A robot's turning axis is driven by a motor pinion, this wheel and a hollow reducer. The wheel turns the reducer's input sleeve. Heights are from the sleeve's flange face.

- Sleeve: flange 168 mm across, with eight M8 threads 12 mm deep on a 148 mm circle. A spigot of 119.96 mm rises from the flange and runs on through the wheel.
- Pinion: module 2.5, 20 teeth, 20°, no profile shift, 135 mm from the wheel's axis. Its teeth span heights −2 to 32.
- Above: a fixed bearing boss, 168 mm across, with its face at height 33.
- Torque: 144 N m rated, 360 N m peak, at up to 600 rpm, in oil.
- Gear flanks cannot be ground.
- 2,000 a year.

The centre distance settles the tooth count: 2 × 135 / 2.5 − 20 = 88, a ratio of 4.4. Peak tooth force is 360 / 0.11 = 3.3 kN. A 30 mm face stays inside the pinion's width by 2 mm at each side, so small height errors cost no contact.

16MnCr5 is turned, hobbed and case-hardened. The bore is then ground to size, true to the teeth, since hardening can move it by more than its 0.04 mm of play on the spigot. Each tooth is thinned by 0.1 mm, since the flanks stay as hobbed.

The bore is 120 mm and centres on the spigot. Eight M8 screws clamp the wheel to the flange. At 29 kN each and a friction of 0.12 they hold 8 × 29 × 0.12 × 0.074 = 2.1 kN m.

The web is only 20 mm thick inside a 168 mm circle. The screw heads then end at height 28. On a full 30 mm face they would end at 38 and strike the boss at 33.

The model, in FreeCAD:

```python
"""Centre wheel."""

import math

import FreeCAD as App
import Part
from FreeCAD import Vector


def polar(radius, angle):
    return Vector(radius * math.cos(math.radians(angle)), radius * math.sin(math.radians(angle)), 0)


# Gear; backlash is by how much each tooth is thinned.
MODULE = 2.5
TEETH = 88
Z1 = 30
PRESSURE = 20
BACKLASH = 0.1
TIP = MODULE * (TEETH / 2 + 1)
ROOT = TIP - 2.25 * MODULE

# Clearance holes for the M8 centre bolts; grip is what the screws pass through.
BOLT_CIRCLE = 148
BOLT_COUNT = 8
BORE = 9
GRIP = 20

# The blank reaches just short of the tooth roots.
BLANK_RADIUS = ROOT - 0.05
CENTRE_WHEEL_BLANK = ((61, 0), (BLANK_RADIUS, 0), (BLANK_RADIUS, Z1), (88, Z1), (84, GRIP), (60, GRIP), (60, 1))


def turned(profile):
    """A solid of revolution about Z from corners (radius, z)."""
    points = [Vector(r, 0, z) for r, z in profile]
    face = Part.Face(Part.makePolygon(points + points[:1]))
    return face.revolve(Vector(0, 0, 0), Vector(0, 0, 1), 360)


def teeth():
    """A rim of involute teeth; a tooth stands on +x."""
    pitch, pressure = MODULE * TEETH / 2, math.radians(PRESSURE)
    base = pitch * math.cos(pressure)
    thick = MODULE * math.pi / 2 - BACKLASH

    def flank(r, side, tooth):
        roll = math.acos(min(1, base / r))
        half = thick / 2 / pitch + math.tan(pressure) - pressure - math.tan(roll) + roll
        return polar(r, tooth * 360 / TEETH + side * math.degrees(half))

    radii = (ROOT, 0.55 * ROOT + 0.45 * TIP, TIP)
    flanks = []
    for k in range(TEETH):
        flanks.append([flank(r, -1, k) for r in radii])
        flanks.append([flank(r, 1, k) for r in radii[::-1]])

    edges = []
    for points, following in zip(flanks, flanks[1:] + flanks[:1]):
        edges.append(Part.Arc(*points).toShape())
        edges.append(Part.LineSegment(points[-1], following[0]).toShape())
    rim = Part.Face(Part.Wire(edges)).extrude(Vector(0, 0, Z1))
    return rim.cut(Part.makeCylinder(ROOT - 2, Z1))


wheel = turned(CENTRE_WHEEL_BLANK)
holes = [Part.makeCylinder(BORE / 2, GRIP + 2, polar(BOLT_CIRCLE / 2, 360 * k / BOLT_COUNT) - Vector(0, 0, 1))
         for k in range(BOLT_COUNT)]
wheel = wheel.cut(holes)
wheel = wheel.fuse(teeth()).removeSplitter()

result = wheel
Part.show(result)
```
